Inside a toy servo, the motor's pinion can't reach the first reduction gear. An idler between them is needed.

Heights are taken from the motor's front face, over which it sits.
- Pinion: acetal, 10 teeth, module 0.5, shift +0.35, 10.175 mm away, up to 12.6 mN m and 8200 rpm.
- Driven gear: acetal, 40 teeth, module 0.5, no shift, 17.5 mm away, at heights 2.7 to 5.4 mm.
- Pressure angle 20 degrees.
- A fixed steel pin, 1.5 mm across, comes from above and ends at 0.3 mm. Its boss has its face at 5.55 mm.
- Round the pinion's shaft the motor has a collar 6.2 mm across and 1.5 mm high.
- Three to a robot, 300,000 a year; greased.

Both distances agree on 30 teeth of module 0.5 without shift: 35 x 0.5 = 17.5 mm to the one side, 20.35 x 0.5 = 10.175 mm to the other.

With a tip radius of 8 mm, the rim reaches over the motor's collar, which begins 7.1 mm from this axis. A gear as thick as the whole space would strike it. So the toothed rim takes up only 2.7 to 5.4 mm, level with its mate and 1.2 mm over the collar. A 3.6 mm sleeve goes on down to 0.2 mm above the motor's face and holds the rim up. It also lengthens the bore from 2.7 to 5.2 mm, so the gear tilts less on a pin that is held at one end.

Each mesh loads the teeth with 12.6 / 2.5 = 5 N, which plain nylon bears without glass, and nylon runs well between two acetal gears. It is injection moulded, with a 1.6 mm bore chamfered at its ends.

The model, in build123d:

```python
"""Motor idler. z = 0 lies in the servo's middle, 3.5 mm below the motor's front face; z points away from the motor."""

from math import acos, cos, degrees, pi, radians, sin, tan
from build123d import *

DRAFT = 0.6
DRUM_H = 19.9
LEAD_IN = 0.3
MOTOR_Z = (-15.5, 3.5)
DOWEL_BOSS = 3.6
GEAR_BORE = 1.6
LEVELS = {"hub": (-5.5, -0.4), "third": (0, 3.1), "second": (3.5, 5.5), "first": (6.2, 8.9), "encoder": (6.4, 7.9)}
PRESSURE_ANGLE, BACKLASH, DEDENDUM = 20, 0.1, 1.3
IDLER_30 = (30, 0.5, 0)
Z = Vector(0, 0, 1)


def polar(origin, radius, angle):
    return origin[0] + radius * cos(radians(angle)), origin[1] + radius * sin(radians(angle))


def disc(d, at=(0, 0)):
    with BuildSketch() as s:
        with Locations(at):
            Circle(d / 2)
    return s.sketch


def drafted(sketch, z0, z1, edge=0, taper=DRAFT):
    """The sketch drawn from z0 to z1, narrowing on its way; edge rounds its far rim."""
    with BuildPart() as p:
        extrude(sketch, abs(z1 - z0), dir=Z)
        if taper:
            draft(p.faces().filter_by(lambda f: abs(f.normal_at().Z) < 0.5), Plane.XY, taper)
        if edge:
            fillet(p.edges().group_by(Axis.Z)[-1], edge)
        if z1 < z0:
            mirror(about=Plane.XY, mode=Mode.REPLACE)
    return Pos(0, 0, z0) * p.part


def straight(sketch, z0, z1):
    return drafted(sketch, z0, z1, taper=0)


def gear(teeth, module, shift):
    """An involute spur gear's outline, with a tooth on +x. Each root is one full round that blends into both flanks."""
    alpha, pitch, step = radians(PRESSURE_ANGLE), teeth * module / 2, 360 / teeth
    base, root = pitch * cos(alpha), pitch - module * (DEDENDUM - shift)
    tip = pitch + module * (1 + shift)
    involute, slant = lambda a: tan(a) - a, lambda r: acos(min(base / r, 1))
    half = lambda r: degrees((pi / 2 + 2 * shift * tan(alpha) - BACKLASH / 2) / teeth + involute(alpha) - involute(slant(r)))
    foot = root
    for _ in range(10):         # where the round meets the flank
        gap = radians(step / 2 - half(foot))
        foot = root / cos(gap) + foot * tan(gap) * tan(pi / 4 - (slant(foot) + gap) / 2)
    start = max(base, foot)
    flank = (start, start + 0.4 * (tip - start), tip)
    at = lambda r, side, turn=0: polar((0, 0), r, turn + side * half(r))
    with BuildLine() as tooth:
        for side in (-1, 1):
            ThreePointArc(*[at(r, side) for r in flank])
            if foot < base:
                Line(at(foot, side), at(base, side))
        RadiusArc(at(tip, 1), at(tip, -1), tip)
        ThreePointArc(at(foot, 1), polar((0, 0), root, step / 2), at(foot, -1, step))
    with BuildSketch() as s:
        add(Face(Wire([edge.rotate(Axis.Z, n * step) for n in range(teeth) for edge in tooth.edges()])))
    return s.sketch


rims = [(IDLER_30, *LEVELS["first"])]
sleeve = (MOTOR_Z[1] + 0.2, LEVELS["first"][0])
recess = None

with BuildPart() as p:
    for teeth, low, high in rims:
        add(straight(gear(*teeth), low, high))
    if sleeve:
        add(straight(disc(DOWEL_BOSS), *sleeve))
    if recess:
        add(straight(disc(DOWEL_BOSS + 0.4), *recess), mode=Mode.SUBTRACT)
    Cylinder(GEAR_BORE / 2, 2 * DRUM_H, mode=Mode.SUBTRACT)
    chamfer(p.edges().filter_by(lambda e: e.geom_type == GeomType.CIRCLE and e.is_closed and e.radius < GEAR_BORE), LEAD_IN)

result = p.part
```
